The lever of a bench eyelet press turns a pull of up to 600 N, 210 mm from its pivot, into a push of about 5.1 kN on the flat top of an upright ram. It swings on an 8 mm pin in a 16 mm wide slot, whose floor lies 12 mm from the pivot's axis at the nearest; the ram's axis lies 22.5 mm behind the pivot, and its hardened 14 mm top, cut flat on one side 6 mm from its axis, starts 6 mm above the pivot and ends 7 mm below it when the dies shut, or 14 mm below with no dies fitted. The hand holds a foam sleeve, 16 mm in bore, 82 mm deep and made to stretch by 2 mm, which starts 108 mm behind and 126.5 mm above the pivot and rises rearward at 42°; 4,000 are needed a year, greased where they slide.

A curved arm with a hub and a round tang is a natural casting. Ductile iron stands the bending and the knocks: 600 N at 150 mm on a 14 x 24 mm section is about 67 MPa, before allowing for the shallow panels and rounded edges.

The milled heel has three arcs. An R20 arc alone would first touch about 17 mm in front of the ram's axis, off its top. An R2 toe therefore starts the stroke, the R20 flank takes the load, and an R10 back carries on when no dies are fitted. At 5.1 kN a flank of EN-GJS-500-7 would bear about 810 MPa, over the 740 MPa or so that this grade stands without flattening even if friction is left out. It would take a slight flat under a full 600 N. The lever is therefore cast in EN-GJS-700-2, whose yield of 420 MPa lifts that limit to 4 x 420 / √3, or about 970 MPa; greased, with a friction of about 0.1, it is still about 860 MPa. Being a little stiffer, the flank then bears about 820 MPa, which is under both. This grade stretches only 2% before it breaks, against 7%, which is enough for an arm that is bent so lightly.

The hub is faced to 15.8 mm for the 16 mm slot, and its eye is reamed to 8.1 mm to turn freely on the pin. The tang is 18 mm across and 82 mm long, so the sleeve grips it.

CAD program (FreeCAD, mm):

```python
"""Lever, cast in EN-GJS-700-2; a softer grade would flatten at the heel."""

import math
import FreeCAD as App
import Part
from FreeCAD import Vector

DRAFT = 1.5
PIVOT_Z = 202
ARM_T, ARM_PANEL_DEPTH = 14, 1.5
ARM = [(-9, -10.5, 9), (10.5, -10.5, 9), (10.5, 3.5, 2), (26.5, 3.5, 11), (26.5, 26, 4), (80, 71, 170), (101, 110, 25), (114, 124),
       (106, 134), (84, 117, 70), (46, 71, 190), (-16, 30, 34)]
ARM_PANEL = [(14, 44, 7), (25, 32, 7), (76, 75, 160), (93, 107, 4), (86, 113, 4), (49, 68, 190)]
HUB_D, HUB_T, EYE_D = 19, 15.8, 8.1
TOE_X, TOE_R, FLANK_R, BACK_R = 17, 2, 20, 10
HEEL_SLOPES = (-8, 23, 43, 90)  # where the arcs begin and end
HEEL_LEAD, HEEL_CUTTER = 2.5, 6  # straight run before the toe, clear of the ram's edge
GRIP_AT, GRIP_ANGLE, TANG_D = (108, 126.5), 42, 18
TANG_L = 82
RAM_FOOT = 61.5
RAM_L = 146.5
HEEL_Z = RAM_FOOT + RAM_L - PIVOT_Z


def outline(corners, y=0, inset=0):
    """A wire from its counterclockwise corners: (x, z) or (x, z, radius), moved inwards by the inset."""
    points = [Vector(corner[0], y, corner[1]) for corner in corners]
    bends = []
    for i, corner in enumerate(corners):
        point = points[i]
        back = (points[i - 1] - point).normalize()
        ahead = (points[(i + 1) % len(points)] - point).normalize()
        middle = (back + ahead).normalize()
        half_angle = back.getAngle(ahead) / 2
        side = 1 if back.z * ahead.x > back.x * ahead.z else -1  # -1 at a hollow corner
        point = point + middle * (side * inset / math.sin(half_angle))
        if len(corner) == 3:
            radius = corner[2] - side * inset
            run = radius / math.tan(half_angle)
            rise = radius / math.sin(half_angle) - radius
            bends.append((point + back * run, point + middle * rise, point + ahead * run))
        else:
            bends.append((point,))

    edges = []
    for bend, following in zip(bends, bends[1:] + bends[:1]):
        if len(bend) == 3:
            edges.append(Part.Arc(*bend).toShape())
        edges.append(Part.LineSegment(bend[-1], following[0]).toShape())
    return Part.Wire(edges)


def tapered(corners, y, depth, taper):
    """A solid that narrows from the outline at y over the depth along y."""
    inset = abs(depth) * math.tan(math.radians(taper))
    return Part.makeLoft([outline(corners, y), outline(corners, y + depth, inset)], True, True)


def turned(corners):
    """A solid of revolution about z, from the corners (radius, z) of its half section."""
    return Part.Face(outline(corners)).revolve(Vector(0, 0, 0), Vector(0, 0, 1), 360)


def recess(corners, width, depth):
    """The room of a panel that is sunk into the near side of a wall, with sloping, filleted sides."""
    room = tapered(corners, -width / 2, depth, 25)
    floor = max(room.Faces, key=lambda face: face.CenterOfMass.y)
    return room.makeFillet(depth / 2, floor.Edges)


def lever_casting():
    """The lever as it leaves the sand, with stock on the heel, but with the hub drawn as faced."""
    arm = tapered(ARM, 0, -ARM_T / 2, DRAFT)
    near = min(arm.Faces, key=lambda face: face.CenterOfMass.y)
    arm = arm.makeFillet(3.5, near.Edges)
    hub = Part.makeCone(
        HUB_D / 2,
        HUB_D / 2 - HUB_T / 2 * math.tan(math.radians(DRAFT)),
        HUB_T / 2,
        Vector(0, 0, 0),
        Vector(0, -1, 0),
    )
    half = arm.cut(recess(ARM_PANEL, ARM_T, ARM_PANEL_DEPTH)).fuse(hub).removeSplitter()
    grip = (
        turned([(0, -20), (5, -20), (TANG_D / 2, -5, 30), (TANG_D / 2, TANG_L, 4), (0, TANG_L)])
        .rotated(Vector(0, 0, 0), Vector(0, 0, 1), 45)
        .rotated(Vector(0, 0, 0), Vector(0, 1, 0), 90 - GRIP_ANGLE)
        .translated(Vector(GRIP_AT[0], 0, GRIP_AT[1]))
    )
    both = half.fuse(half.mirror(Vector(0, 0, 0), Vector(0, 1, 0))).removeSplitter()
    return both.fuse(grip).removeSplitter()


def outward(slope):
    """The direction out of the heel where its side view has that slope."""
    return Vector(math.sin(math.radians(slope)), 0, -math.cos(math.radians(slope)))


def heel():
    """The room outside the heel: a straight lead, then toe, flank and back, and the cutter's round at the lead."""
    out = outward(HEEL_SLOPES[0])
    way = Vector(-out.z, 0, out.x)
    point = Vector(TOE_X, 0, HEEL_Z + TOE_R) + out * TOE_R
    lead = point - way * HEEL_LEAD
    cutter = lead + out * (HEEL_CUTTER / 2)
    far = lead + out * HEEL_CUTTER

    side = [Part.LineSegment(lead, point).toShape()]
    for radius, first, last in zip((TOE_R, FLANK_R, BACK_R), HEEL_SLOPES, HEEL_SLOPES[1:]):
        centre = point - outward(first) * radius
        start, point = point, centre + outward(last) * radius
        side.append(Part.Arc(start, centre + outward((first + last) / 2) * radius, point).toShape())
    side += Part.makePolygon([
        point,
        Vector(point.x + HEEL_CUTTER, 0, point.z),
        Vector(point.x + HEEL_CUTTER, 0, far.z),
        far,
    ]).Edges
    side.append(Part.Arc(far, cutter - way * (HEEL_CUTTER / 2), lead).toShape())
    face = Part.Face(Part.Wire(side))
    return face.translated(Vector(0, -HUB_T, 0)).extrude(Vector(0, 2 * HUB_T, 0))


# eye and heel
eye = Part.makeCylinder(EYE_D / 2, 2 * HUB_T, Vector(0, -HUB_T, 0), Vector(0, 1, 0))
result = lever_casting().cut(eye).cut(heel()).removeSplitter()
Part.show(result)
```
